Two carbon blades must fold on a lift motor for transport and fly spread. Design the lower half of their holder; a flat plate closes it from above.

Datum: rotor axis at the motor's top face.
- The motor has four M4 threads at x = ±15, y = ±10. Their screws also hold the upper plate.
- A shaft head, 19.96 across and 4 high, stands in the middle and centres the propeller.
- Blade pins stand at x = ±42, each with a 10.03 mm seat, 6 mm long, at its foot.
- Each root is 12 thick and 35 wide, between two 2.5 mm washers. The upper plate must leave exactly that height.
- Blades fold 90° to either side and need a stop there.

Per blade at full thrust: 3.5 kN outward and 177 N of lift about 400 mm from the pin. 400 a year, outdoors.

The two plates share each blade's 3.5 kN through the pin. Half of it is 1.75 kN. The lift adds 177 N x 400 mm = 71 N m, which the plates take as a couple: with a 5 mm upper plate their middles stand 22.5 mm apart, so the base is pulled outward by another 3.15 kN. Together, 4.9 kN on a 10 mm hole, 6 mm deep, is 82 MPa of bearing pressure, far below the yield of 7075-T6, about 500 MPa. With the blade's lift bending the same plate every turn, I choose 7075 and mill the hub from solid.

The base is 6 mm thick and 36 mm wide with round ends, which leaves 13 mm of metal round each pin. The 10 mm holes make a press fit on the pins' seats.

Two pillars rise 17 mm, the root plus both washers, so the upper plate's height is machined in. The motor screws pass through them and clamp plate, pillars and motor in one stack.

The pillars' outer faces stand 24.5 mm from the axis, which is 17.5 mm from each pin. That is half a root's width, so a folded blade lies flat against its pillar. A recess, 20 mm across and 4.5 deep, fits over the shaft head.

CAD program (FreeCAD, mm):

```python
"""Prop hub. Two pillars carry the top plate and stop the folded blades."""

import FreeCAD as App
import Part
from FreeCAD import Vector

CLEAR = {3: 3.4, 4: 4.5, 5: 5.5, 6: 6.6}  # ISO 273 clearance holes
LEAD_IN = 0.5
SPIGOT_D = 20
SPIGOT_H = 4
BLADE_AT = 42
BLADE_PIN_D = 10
HUB_W = 36
HUB_T = 6
HUB_WINDOW = 18
ROOT_W = 35
ROOT_T = 12
WASHER_T = 2.5
HUB_SCREWS = [(x, y) for x in (15, -15) for y in (10, -10)]
PILLAR_H = ROOT_T + 2 * WASHER_T


def hub_pillars():
    face = BLADE_AT - ROOT_W / 2
    width = face - HUB_WINDOW / 2
    return [
        Part.makeBox(width, HUB_W, PILLAR_H, Vector(x, -HUB_W / 2, HUB_T))
        for x in (-face, HUB_WINDOW / 2)
    ]


def hole(x, y, d):
    return Part.makeCylinder(d / 2, HUB_T + PILLAR_H + 2, Vector(x, y, -1))


r = HUB_W / 2
slot = Part.Wire([
    Part.LineSegment(Vector(-BLADE_AT, -r, 0), Vector(BLADE_AT, -r, 0)).toShape(),
    Part.Arc(Vector(BLADE_AT, -r, 0), Vector(BLADE_AT + r, 0, 0), Vector(BLADE_AT, r, 0)).toShape(),
    Part.LineSegment(Vector(BLADE_AT, r, 0), Vector(-BLADE_AT, r, 0)).toShape(),
    Part.Arc(Vector(-BLADE_AT, r, 0), Vector(-BLADE_AT - r, 0, 0), Vector(-BLADE_AT, -r, 0)).toShape(),
])
hub = Part.Face(slot).extrude(Vector(0, 0, HUB_T))
hub = hub.multiFuse(hub_pillars()).removeSplitter()

cuts = [hole(x, 0, BLADE_PIN_D) for x in (BLADE_AT, -BLADE_AT)]
cuts += [hole(x, y, CLEAR[4]) for x, y in HUB_SCREWS]
cuts.append(Part.makeCylinder(SPIGOT_D / 2, SPIGOT_H + LEAD_IN))
for tool in cuts:
    hub = hub.cut(tool)

result = hub
Part.show(result)
```
